This plate closes the left end of a chiller's condenser, holds its tubes and carries one front corner of the deck above, with 40 N at rest and double that when the unit is set down hard. Measured back from the cabinet's front and up from the base, sixteen tubes, slid in undersize and then expanded to 8 mm, pass at 23 mm back (lowest at 15 mm, then every 25 mm) and 44.65 mm back (from 27.5 mm, same pitch); the deck's underside is at 217.5 mm with holes 30 and 108 mm back, the base has holes 68 and 108 mm back, all 15.9 mm outboard of the fins' end, and the fan shroud takes M4 screws 113 mm back at heights of 44, 109 and 174 mm. A 250 g solenoid valve also needs a seat against the inner face, with two M4 screws 154 and 170 mm back at 118 mm, and its coil, which starts 178 mm back, stands 5 mm outboard of that face; we build 1,500 units a year.

One sheet can be tube plate, air wall and deck support, so I fold all three from 1.5 mm galvanised steel. The laser cuts the sixteen tube holes in one setting, which keeps them in line with the fins.

The web lies against the fins' end and runs back to 124 mm, past the shroud's screws, so little air slips round the fins. Top and bottom flanges turn outward, away from the air path and within reach of screws. They have 5.4 mm holes for clinch nuts, because their inner sides are out of reach later. The shroud's screws come from outside, so those three holes are plain 5 mm clearance.

The valve sits beyond the web's rear edge. A flat lug, 90 mm high, carries the web on to 176 mm. It lies in the same plane, so it costs no bend, and its two 5 mm holes let the screws enter the valve from outside. A lug that ran on to 178 mm would touch the valve's coil, with no gap for the scatter of cutting and screws. Ending at 176 mm leaves 2 mm to the coil and 3.5 mm of sheet behind the rear hole.

CAD program (build123d, mm):

```python
"""Left end plate.

The origin is on the floor, under the middle of the cabinet's front and 22 mm below the base's upper face.
"""

import math
from build123d import *

SKIN, PLATE, BASE_T = 1, 1.5, 2  # panels, inner frame, base
M4_CLINCH = 5.4
SHEET_CLEAR = 5
WIDTH = 375
DEPTH = 440
FOOT_H = 20
HOOD_PLAY = 0.2  # room for the powder coat on each side
SILL = FOOT_H - SKIN
FLOOR = FOOT_H + BASE_T
DECK = 241
DECK_UNDER = DECK - PLATE
FRAME_X = 166
UPRIGHT_Y = 365
SHROUD_Y, PLENUM_END = 100, 124
FIN_T = 0.2
FIN_PITCH = 3
FIN_COUNT = 101
FIN_HALF = ((FIN_COUNT - 1) * FIN_PITCH + FIN_T) / 2
TUBE_PITCH, HAIRPINS, TUBE_END = 25, 8, -159
ROW_STEP = Vector(0, TUBE_PITCH, 0).rotate(Axis.X, 30)
FRONT_ROW = [Vector(0, 23, 37 + k * TUBE_PITCH) for k in range(HAIRPINS)]
BACK_ROW = [p + ROW_STEP for p in FRONT_ROW]
FAN_Z = 131
FAN_BOLTS = 172
TANK = (280, 232)
TANK_Y = 231
TANK_T = 1
TANK_FRONT, TANK_BACK = TANK_Y - TANK[1] / 2, TANK_Y + TANK[1] / 2
COIL_IN = -128
COIL_OUT = 50
RISER_Y = 399
BYPASS_X = COIL_IN - 4.2
VALVE_L, VALVE_BODY, VALVE_LUG = 90, (20, 28, 26), (58, 90)
HOT_TEE = Vector(VALVE_BODY[0] / 2 - FIN_HALF, 162, 90)
VALVE_AT, VALVE_SCREWS = HOT_TEE + (0, 0, 5), [(y, VALVE_L / 2) for y in (-8, 8)]
CLIP_R = 12.3
CLIP_T = 1.6
CLIP_ARM = 18
CLIP_Y, CLIP_Z, CLIP_X = RISER_Y - CLIP_R, DECK - 12, (BYPASS_X + 1, COIL_OUT)  # on the two risers
HAIRPIN = (8, 0.9, TUBE_PITCH / 2, FIN_HALF + 4 - TUBE_END)  # U bends: the last size is the leg
UP = (0, 0, 1)
DOWN = (0, 0, -1)
AFT = (0, 1, 0)
RIGHT = (1, 0, 0)
HOOD_SCREWS = [("Front panel-1", SKIN, 13, 68), ("Front panel-1", SKIN, 13, 394), ("Front panel-1", SKIN, 64, 520),
               ("Rear panel-1", SKIN, DEPTH - 13, 72), ("Rear panel-1", SKIN, DEPTH - 13, 498), ("Base-1", BASE_T, 125, 34), ("Base-1", BASE_T, 355, 34)]  # the left side mirrors the right
ENDS = [(-1, "Left end plate-1"), (1, "Right end plate-1")]
UPRIGHTS = [(1, "Upright-1"), (-1, "Upright-2")]
FIXINGS = [
    *[(hood, host, SKIN + HOOD_PLAY + t, (s * WIDTH / 2, y, z), (s, 0, 0)) for s, hood in ((1, "Hood-1"), (-1, "Hood side-1")) for host, t, y, z in HOOD_SCREWS],
    *[("Front panel-1", "Base-1", SKIN + BASE_T, (x, 14, SILL), DOWN) for x in (-172, 172)],
    *[("Rear panel-1", "Base-1", SKIN + BASE_T, (x, DEPTH, 34), AFT) for x in (-120, 120)],
    *[("Rear panel-1", "Deck-1", SKIN + PLATE, (x, DEPTH, DECK + 12), AFT) for x in (-156, 156)],
    *[("Base-1", end, BASE_T + PLATE, (s * FRAME_X, y, FOOT_H), DOWN) for s, end in ENDS for y in (68, 108)],
    *[("Deck-1", end, 2 * PLATE, (s * FRAME_X, y, DECK), UP) for s, end in ENDS for y in (30, 108)],
    *[("Base-1", post, BASE_T + PLATE, (s * FRAME_X, UPRIGHT_Y, FOOT_H), DOWN) for s, post in UPRIGHTS],
    *[("Deck-1", post, 2 * PLATE, (s * FRAME_X, UPRIGHT_Y, DECK), UP) for s, post in UPRIGHTS],
    *[(end, "Shroud-1", 2 * PLATE, (s * (FIN_HALF + PLATE), SHROUD_Y + 13, FAN_Z + z), (s, 0, 0)) for s, end in ENDS for z in (-65, 0, 65)],
    *[("Fan housing-1", "Shroud-1", 3 + PLATE, (x * FAN_BOLTS, SHROUD_Y + 3, FAN_Z + z * FAN_BOLTS), AFT) for x in (-0.5, 0.5) for z in (-0.5, 0.5)],
    *[(end, "Deck-1", TANK_T + PLATE, (x, y, DECK + TANK_T), UP) for end, y in (("Tank front-1", TANK_FRONT - 27), ("Tank back-1", TANK_BACK + 27)) for x in (-128, 128)],
    *[(f"Pipe clip-{k}", "Deck-1", CLIP_T + PLATE, (x + CLIP_ARM, CLIP_Y + CLIP_T, CLIP_Z), AFT) for k, x in enumerate(CLIP_X, 1)],
]


def fold(plane, start, end, t, *corners):
    """Adds a folded sheet that lies left of the line through the corners. Inside radius: one thickness."""
    way, at = sum(plane.z_dir), corners[0]
    with BuildSketch(plane.offset(way * start)) as section:
        with BuildLine():
            for corner, after in zip(map(Vector, corners[1:]), map(Vector, corners[2:])):
                into, onward = (corner - at).normalized(), (after - corner).normalized()
                setback = (2 * t if into.cross(onward).Z > 0 else t) * math.tan(math.radians(into.get_angle(onward) / 2))
                Line(at, corner - into * setback)
                at = corner + onward * setback
                TangentArc(corner - into * setback, at, tangent=into)
            Line(at, corners[-1])
            offset(amount=t, side=Side.LEFT)
        make_face()
    extrude(section.sketch, end - start, dir=plane.z_dir * way)


def pierce(d, places, plane=Plane.XY):
    """Round holes through a sheet that lies at the plane."""
    with Locations(*[plane * Pos(*p) for p in places]):
        Cylinder(d / 2, 8, mode=Mode.SUBTRACT)


def fixing_holes(copy):
    for outer, inner, _, at, out in FIXINGS:
        if copy in (outer, inner):
            pierce(SHEET_CLEAR if copy == outer else M4_CLINCH, [(0, 0)], Plane(at, z_dir=out).offset(-1))


def end_plate(side, copy):  # holds the tubes, closes the air box and carries the deck
    web, toe = side * FIN_HALF, side * (FRAME_X + 9)
    with BuildPart() as plate:
        fold(Plane.XZ, 6, PLENUM_END, PLATE, *[(toe, DECK_UNDER), (web, DECK_UNDER), (web, FLOOR + 4)][::side])
        fold(Plane.XZ, 55, PLENUM_END, PLATE, *[(web, FAN_Z), (web, FLOOR), (toe, FLOOR)][::side])
        pierce(HAIRPIN[0], [(p.Y, p.Z) for p in FRONT_ROW + BACK_ROW], Plane.YZ.offset(web))
        fixing_holes(copy)
    return plate.part


with BuildPart() as plate:
    add(end_plate(*ENDS[0]))
    with Locations((-FIN_HALF, VALVE_AT.Y + 14, VALVE_AT.Z + 10)):  # this lug carries the bypass valve and ends 2 short of its coil
        Box(PLATE, *VALVE_LUG, align=(Align.MAX, Align.MAX, Align.MIN))
    pierce(SHEET_CLEAR, VALVE_SCREWS, Plane((-FIN_HALF, VALVE_AT.Y, VALVE_AT.Z), AFT, RIGHT))

result = plate.part
```
